Each side of a camera yoke ends in a round cheek, 42 mm across, with an arm 20 mm high that runs back to 43.5 mm from the tilt axis, and both need closing against drizzle. In the cheek's outer face, measured from that axis, there are 1.7 mm pilot holes 17 mm above and below, and an open cable channel 17.2 mm high from 16.5 to 42.1 mm back along the arm. One cheek has screw heads standing 1.6 mm out of the face; on the other side the cover must house a steel balance disc, 26 mm across and 3 mm thick. One design should serve both sides, 6,000 a year.

One piece can fit left and right if it is symmetrical about the arm's middle line, so I draw it that way and need a single mould. The material is PC-ABS, painted.

The round part is 5 mm high and hollow to 3.7 mm. That takes the 3 mm balance disc on one side and the 1.6 mm screw heads on the other. Its edge slopes in and is well rounded, so little is left to catch.

A flat tail, 1.4 mm thick, runs back over the arm and covers the cable channel, with 1.4 mm of land above, below and behind it. Two screws, 17 mm above and below the axis, hold the cover. Their heads sit in 4.7 mm recesses on 1.5 mm of plastic, and a thick boss surrounds each. Hollow and rim face the same way, so the mould has two halves and no slides.

A dry joint wouldn't keep drizzle out, and nothing would hold the tail behind the screws: 1 N at its end, 22.5 mm behind the round part, would lift it about 0.35 mm. So the cover is fitted on a 1 mm bead of neutral-cure (alkoxy) silicone, laid on the rim and on the tail's land, right round the outline, and round the screw hole on the foot of each boss, since water can creep in under the heads. Tape keeps the tail pressed on the arm until the silicone has cured; from then on it seals the joint and holds the tail down, and can be cut for repairs.

The part in build123d (millimetres):

```python
"""Cheek cover. Its tail closes the leads' way along the yoke's arm.

The tilt axis is z, and the cheek's outer face is z = 0; x runs back along the arm, and y is the height.
It is fitted on a 1 mm bead of neutral-cure (alkoxy) silicone, right round the outline and round both screw holes.
"""

from build123d import *

LOW = (Align.CENTER, Align.CENTER, Align.MIN)
PILOT_CLEAR = 2.5
PILOT_HEAD = 4.7
WALL = 1.4
CREST = 2
YOKE_BACK = 43.5
YOKE_H = 20
YOKE_R = 2.5
CHEEK_D = 42
CHEEK_COVER = 5
CHEEK_SCREW_R = 17


def half_section(points, axis="Z"):
    """The section of a turned piece, from (radius, length) corners."""
    with BuildSketch(Plane.XZ if axis == "Z" else Plane.XY) as section:
        Polygon(*(points if axis == "Z" else [(along, r) for r, along in points]), align=None)
    return section.sketch


CHEEK_SCREW_SEAT, CHEEK_ROOM = 1.5, CHEEK_COVER - 1.3


def cheek_room(wall):
    with BuildPart() as room:
        revolve(half_section([(0, 0), (CHEEK_D / 2 - wall, 0), (CHEEK_D / 2 - wall, 0.5), (CHEEK_D / 2 - 3.8 - wall, CHEEK_ROOM), (0, CHEEK_ROOM)]), Axis.Z)
    return room.part


with BuildPart() as cover:
    revolve(half_section([(0, 0), (CHEEK_D / 2, 0), (CHEEK_D / 2, 1), (CHEEK_D / 2 - 4.5, CHEEK_COVER), (0, CHEEK_COVER)]), Axis.Z)
    fillet(cover.edges().filter_by(GeomType.CIRCLE).sort_by(Axis.Z)[-1], 5)
    with BuildSketch():
        RectangleRounded(YOKE_BACK, YOKE_H, YOKE_R, align=(Align.MIN, Align.CENTER))
    extrude(amount=WALL, taper=CREST)
    with BuildPart(mode=Mode.SUBTRACT):
        add(cheek_room(WALL))
        with Locations((0, CHEEK_SCREW_R), (0, -CHEEK_SCREW_R)):
            Cone(3.4, 3.6, CHEEK_COVER, align=LOW, mode=Mode.SUBTRACT)
    with Locations((0, CHEEK_SCREW_R, CHEEK_COVER), (0, -CHEEK_SCREW_R, CHEEK_COVER)):
        CounterBoreHole(PILOT_CLEAR / 2, PILOT_HEAD / 2, CHEEK_COVER - CHEEK_SCREW_SEAT)

result = cover.part
```
